In a toy that reads cards by light, this piece holds the card in front of the sensors. Datum: the flat chest panel it stands on, distances forward; heights from the card's foot, x from its middle.

- Card: 50 x 70 x 0.6 mm, corners 4.5, back face 7.05 forward. It must slide freely, stop at height 0 and stay square under a 10 N push.
- Sensor board: 12 x 53 mm, centred at x = 18.5, height 25, face 4.35 forward. Sensors at x = 21, heights 2.5, 41.7 and 48. Plug pins, in a row 8 mm high, at height 22.5; 2 mm screw heads at 10.5 and 34.5; all at x = 21.
- Cover: bosses end 1.5 forward of the panel at x = ±29, heights 11 and 33; 2.3 mm screws pass from panel to boss. The bosses are 4.6 mm across at the tip and 4.73 mm beside the card's track.
- The frame of the cover's window, 36 mm wide inside, and two upright ribs at x = ±23.8 end 7.85 forward, in front of the card.
- The cover's underside is 55 up. Cards enter past its rear lip, 6.4 forward, often leaning.
- The piece is seen through a window when no card is in.
- 100,000 a year.

Only 2.7 mm separates the sensor board from the card, so the card slides on a plate 1.5 mm thick that stands 1 mm clear of the board. Openings of 3.8 x 3.2 mm let the sensors look through, and others clear the pins and screw heads.

Rails 1 mm high leave a track 50.8 mm wide, 0.4 mm of play each side, so the coded edge stays in front of the sensors. The cover's frame and ribs close the track in front and leave the 0.6 mm card 0.4 mm of play. The bottom stop follows the card's round corners.

The top 4.2 mm leans back by 1 mm and ends behind the cover's lip, so a leaning card meets a slope and no ledge.

Four feet reach back to the panel. Their 1.5 mm ears are clamped between panel and cover bosses, so the cover's own screws hold the guide too. The bosses leave 53.27 mm between them, and the guide is 52.9 mm wide, which gives 0.18 mm a side and leaves rails 1.05 mm wide. At 53.2 mm it would have 0.03 mm a side, which is less than mouldings vary, and some covers would jam on it. Moulded ABS keeps the plate flat, and black makes it recede behind an empty window.

The part in CadQuery (millimetres):

```python
"""Card guide, placed as in the robot: forward is -y and up is +z; the panel lies at y = -35, the card's foot at z = 53."""

import math
import cadquery as cq

THIN = 1.5
DRAFT = 0.6
CLEAR_D = 2.6
SMALL_BOSS_D = 4
PANEL_Y = -35
CARD, CARD_CORNER, CARD_Z = (50, 70, 0.6), 4.5, 53
SLOT_W, SLOT_T, SLOT_Y = 50.8, 1, -42.35
GUIDE_W, GUIDE_TOP, GUIDE_SCREW_X, GUIDE_SCREW_Z = 52.9, 107.2, 29, (64, 86)  # the width leaves 0.18 a side between the cover's bosses
GUIDE_RAMP = (1, 4.2)  # depth and length of the lead-in, which ends close under the slot's rear lip and behind it, so that a leaning card meets no ledge
READER_SCREW_Z = (63.5, 87.5)
SENSOR_X, SENSOR_Z, SENSOR_WINDOW = 21, (101, 94.7, 55.5), (3.8, 3.2)  # two time the bars as they pass, one sees the card at its stop
READER_PLUG_Z = 75.5
READER_PINS = (2.4, 10.5)
SIDES = (1, -1)


def tan(degrees):
    return math.tan(math.radians(degrees))


def prism(points, half):
    """A bar along x, half as long to each side, from the corners (y, z) of its section."""
    return cq.Workplane("YZ", origin=(-half, 0, 0)).polyline(points).close().extrude(2 * half)


SLOT_FRONT, SLOT_BACK = SLOT_Y - SLOT_T / 2, SLOT_Y + SLOT_T / 2
GUIDE_SCREWS = [(side * GUIDE_SCREW_X, z) for z in GUIDE_SCREW_Z for side in SIDES]
READER_SCREWS = [(SENSOR_X, z) for z in READER_SCREW_Z]

back, low = SLOT_BACK + THIN, CARD_Z - THIN
flare, foot = GUIDE_RAMP[0], GUIDE_TOP - GUIDE_RAMP[1]

# the plate that the card slides on
guide = (
    cq.Workplane("XZ", origin=(0, back + flare, (low + GUIDE_TOP) / 2))
    .rect(GUIDE_W, GUIDE_TOP - low)
    .extrude(flare + THIN + SLOT_T)
    .edges("|Y")
    .fillet(CARD_CORNER + THIN)
)

# leaves two rails and the bottom stop
slot = (
    cq.Workplane("XZ", origin=(0, SLOT_BACK, CARD_Z + CARD[1] / 2))
    .rect(SLOT_W, CARD[1])
    .extrude(SLOT_T)
    .edges("|Y")
    .fillet(CARD_CORNER)
)
guide = guide.cut(slot)

# lead-in: above the rails the plate leans back
before = ((SLOT_FRONT, foot), (SLOT_BACK, foot), (SLOT_BACK + flare, GUIDE_TOP), (SLOT_FRONT, GUIDE_TOP))
behind = ((back, low), (back, foot), (back + flare, GUIDE_TOP), (back + flare, low))
guide = guide.cut(prism(before, GUIDE_W / 2)).cut(prism(behind, GUIDE_W / 2))

# feet under the cover's bosses
for x, z in GUIDE_SCREWS:
    hand = math.copysign(1, x)
    lean = hand * 0.06
    leg = (
        cq.Workplane("XZ", origin=(hand * (GUIDE_W / 2 - THIN / 2) + lean, PANEL_Y, z))
        .rect(THIN, 7)
        .workplane(offset=PANEL_Y - back)
        .center(-lean, 0)
        .rect(THIN, 7.2)
        .loft(ruled=True)
    )
    inner = hand * SLOT_W / 2 - x
    ear = (
        cq.Workplane("XZ", origin=(x, PANEL_Y, z))
        .moveTo(inner, -2.3)
        .lineTo(0, -2.3)
        .threePointArc((hand * 2.3, 0), (0, 2.3))
        .lineTo(inner, 2.3)
        .close()
        .moveTo(0, 0)
        .circle(CLEAR_D / 2)
        .extrude(THIN)
    )
    guide = guide.union(leg).union(ear)

# for the reader's sensors, pins and screw heads, all behind the window's frame
grow = 2 * THIN * tan(DRAFT)
for z, (wide, high) in (*((z, SENSOR_WINDOW) for z in SENSOR_Z), (READER_PLUG_Z, READER_PINS)):
    opening = (
        cq.Workplane("ZX", origin=(SENSOR_X, SLOT_BACK, z))
        .rect(high + grow, wide + grow)
        .extrude(THIN, taper=DRAFT)
    )
    guide = guide.cut(opening)
guide = guide.cut(
    cq.Workplane("XZ", origin=(0, back, 0))
    .pushPoints(READER_SCREWS)
    .circle((SMALL_BOSS_D + 0.6) / 2)
    .extrude(THIN)
)

result = guide
```
